- Drives a carriage along a fixed rack; it hangs from the hollow shaft of a worm gearbox, which is its only bearing.
- Datum: the lower face of the hollow shaft. Its bore is 28 mm, 112 long, chamfered 1 mm at the ends, with a keyway for an 8 x 7 key. A cap above pulls the pinion up with an M10 screw.
- The rack is module 3, 20° and 30 mm high. Its upper face is 81 mm below the datum, and its pitch line is 30 mm from the shaft's axis.
- Push on the rack: 2,800 N in use, 4,000 N at the drive's limit, in both directions.
- Speed 9.3 rpm; dust and some spatter.
- 30 a year.

A pitch radius of 30 at module 3 gives 20 teeth. They are 25 wide and level with the rack's top, which leaves the lowest 5 mm of the rack free.

The overhang is the problem. From mid-tooth to the gearbox is 93.5 mm. At 4,000 N the tooth force is 4,000 / cos 20° = 4,260 N, so the 28 mm shaft sees 398 N m, or 185 MPa in bending. That calls for 42CrMo4 and a ground fillet of 1 mm at the shoulder, where the stress peaks. Between teeth and shoulder the neck is 35 thick.

Pinion and shaft are one piece, since a separate gear would need another key and a fastening of its own. The blank is turned, the teeth hobbed and induction hardened, and the shaft ground.

The shaft is 111 long, 1 mm short of the bore, so the cap clamps the hollow shaft and not the pinion's end. A 70 mm key seat carries the torque.

The model, in FreeCAD:

```python
"""Travel pinion. z = 0 is the lower face of the teeth, and z points up; the brief's datum, the hollow shaft's lower face, is at z = 106."""

import math
import FreeCAD as App
import Part
from FreeCAD import Vector

PITCH = {4: 0.7, 5: 0.8, 6: 1, 8: 1.25, 10: 1.5, 12: 1.75, 16: 2, 24: 3}
TAP_DRILL = {4: 3.3, 5: 4.2, 6: 5, 8: 6.8, 10: 8.5, 12: 10.2, 16: 14, 24: 21}
LEAD_IN = 1
BEAM_H = 120
FOOT_H = 180
FOOT_Z = 55
BEAM_Z = FOOT_Z + FOOT_H
BED_TOP = BEAM_Z + BEAM_H
STRIP_SEAT = 6
RAIL_Z = BED_TOP + STRIP_SEAT
BLOCK_H = 42
RACK_M = 3
RACK_H = 30
BACKLASH = 0.2
SEAT_T = 4
RACK_Z = BED_TOP + SEAT_T
PLATE_T = 25
BLOCK_RECESS = 2
CARRIAGE_Z = RAIL_Z + BLOCK_H - BLOCK_RECESS
CARRIAGE_TOP = CARRIAGE_Z + PLATE_T
TRAVEL = {"mid": 80, "sleeve_l": 112, "bore": 28, "key": (8, 7, 70)}
TRAVEL_TEETH = 20
TRAVEL_W = 25
SHOULDER_R = 1
BRACKET_T = 20
ORIGIN, AXIS_Z = Vector(0, 0, 0), Vector(0, 0, 1)


def polar(r, angle):
    return Vector(r * math.cos(math.radians(angle)), r * math.sin(math.radians(angle)), 0)


def hole(d, depth, z):
    """A hole down from height z on the axis."""
    return Part.makeCylinder(d / 2, depth, Vector(0, 0, z - depth))


def drill_depth(m, depth):
    return depth + 3 * PITCH[m]


def tapped(m, depth, z):
    """A blind thread at its major diameter, with the tap drill's run-out under it."""
    return [hole(m, depth, z), hole(TAP_DRILL[m], drill_depth(m, depth), z)]


def stepped(steps, lead_in=LEAD_IN):
    """The (r, z) outline of a shaft of (diameter, length) steps from z = 0, with a chamfer on each outer corner."""
    points, z = [(steps[0][0] / 2 - lead_in, 0), (steps[0][0] / 2, lead_in)], 0
    for (d, length), (d_next, _) in zip(steps, steps[1:]):
        z, r, r_next, c = z + length, d / 2, d_next / 2, min(lead_in, abs(d_next - d) / 4)
        points += [(r, z), (r_next - c, z), (r_next, z + c)] if r_next > r else [(r, z - c), (r - c, z), (r_next, z)]
    z, r = z + steps[-1][1], steps[-1][0] / 2
    return points + [(r, z - lead_in), (r - lead_in, z)]


def half_section(steps):
    outline = stepped(steps)
    outline += [(0, outline[-1][1]), (0, 0)]
    points = [Vector(r, 0, z) for r, z in outline]
    return Part.Face(Part.makePolygon(points + points[:1]))


def length_of(steps):
    return sum(length for _, length in steps)


def tip_d(module, teeth, shift=0):
    return module * (teeth + 2 + 2 * shift)


def tooth_gaps(module, teeth, shift=0):
    """The gaps of a 20 degree involute gear with one tooth on +x; the roots are as a hob with tips of radius 0.2 x module leaves them."""
    angle, r, tip = math.radians(20), module * teeth / 2, 0.2 * module
    base, outside, sunk = r * math.cos(angle), tip_d(module, teeth, shift) / 2 + 0.3, module * (1.25 - shift) - tip
    land = math.pi * module / 4 + BACKLASH / 2 - 1.25 * module * math.tan(angle) - tip * math.tan(math.pi / 4 - angle / 2)
    involute = lambda a: math.tan(a) - a
    half_tooth = (math.pi / 2 + 2 * shift * math.tan(angle)) / teeth - BACKLASH / (2 * r) + involute(angle)
    root = []
    for slope in map(math.radians, (0, 20, 38, 52, 63, 70)):
        x, y = r - sunk - tip * math.cos(slope), sunk * math.tan(slope) + tip * math.sin(slope)
        root.append((math.hypot(x, y), math.atan2(y, x) - (sunk * math.tan(slope) - land) / r))
    radii = [root[-1][0] + (outside - root[-1][0]) * (k / 6) ** 1.5 for k in range(1, 7)]
    flank = root[-1:] + [(rho, math.pi / teeth - half_tooth + involute(math.acos(base / rho))) for rho in radii]

    def side_curve(curve, side):
        spline = Part.BSplineCurve()
        spline.interpolate([polar(rho, side * math.degrees(half)) for rho, half in curve])
        return spline.toShape()

    def end_arc(rho, half):
        return Part.Arc(polar(rho, -math.degrees(half)), Vector(rho, 0, 0), polar(rho, math.degrees(half))).toShape()

    gap = Part.Face(Part.Wire([
        side_curve(root, -1),
        side_curve(flank, -1),
        end_arc(*flank[-1]),
        side_curve(flank, 1),
        side_curve(root, 1),
        end_arc(*root[0]),
    ]))
    return [gap.rotated(ORIGIN, AXIS_Z, (k + 0.5) * 360 / teeth) for k in range(teeth)]


def key_depth(key):
    """Depth of the seat in the shaft, to DIN 6885."""
    return {8: 4, 10: 5}[key[0]]


def key_seat(key, d, z):
    """The outline of a key seat on the +x side of a shaft, on its floor."""
    x, r = d / 2 - key_depth(key), key[0] / 2
    low, high = z - key[2] / 2 + r, z + key[2] / 2 - r
    a, b, c, e = Vector(x, -r, low), Vector(x, r, low), Vector(x, r, high), Vector(x, -r, high)
    return Part.Face(Part.Wire([
        Part.Arc(a, Vector(x, 0, low - r), b).toShape(),
        Part.LineSegment(b, c).toShape(),
        Part.Arc(c, Vector(x, 0, high + r), e).toShape(),
        Part.LineSegment(e, a).toShape(),
    ]))


BRACKET_TOP = CARRIAGE_TOP + BRACKET_T
TRAVEL_STEPS = [(tip_d(RACK_M, TRAVEL_TEETH), TRAVEL_W), (35, BRACKET_TOP + TRAVEL["mid"] - TRAVEL["sleeve_l"] / 2 - RACK_Z - RACK_H), (TRAVEL["bore"] - 0.03, TRAVEL["sleeve_l"] - 1)]
SHOULDER_Z = length_of(TRAVEL_STEPS[:2])
TRAVEL_KEY_Z, END_THREAD = SHOULDER_Z + 45, 20

# The section starts in the middle of a tooth gap, so the seam splits no tooth
section = half_section(TRAVEL_STEPS).rotated(ORIGIN, AXIS_Z, 180 / TRAVEL_TEETH)
part = section.revolve(ORIGIN, AXIS_Z, 360)
shoulder = [e for e in part.Edges if isinstance(e.Curve, Part.Circle)
            and abs(e.Curve.Center.z - SHOULDER_Z) < 1e-4 and e.Curve.Radius < TRAVEL["bore"] / 2]
part = part.makeFillet(SHOULDER_R, shoulder)
part = part.cut([gap.extrude(Vector(0, 0, TRAVEL_W)) for gap in tooth_gaps(RACK_M, TRAVEL_TEETH)])
part = part.cut(key_seat(TRAVEL["key"], TRAVEL["bore"], TRAVEL_KEY_Z).extrude(Vector(TRAVEL["key"][1], 0, 0)))
for tool in tapped(10, END_THREAD, length_of(TRAVEL_STEPS)):
    part = part.cut(tool)

result = part
Part.show(result)
```
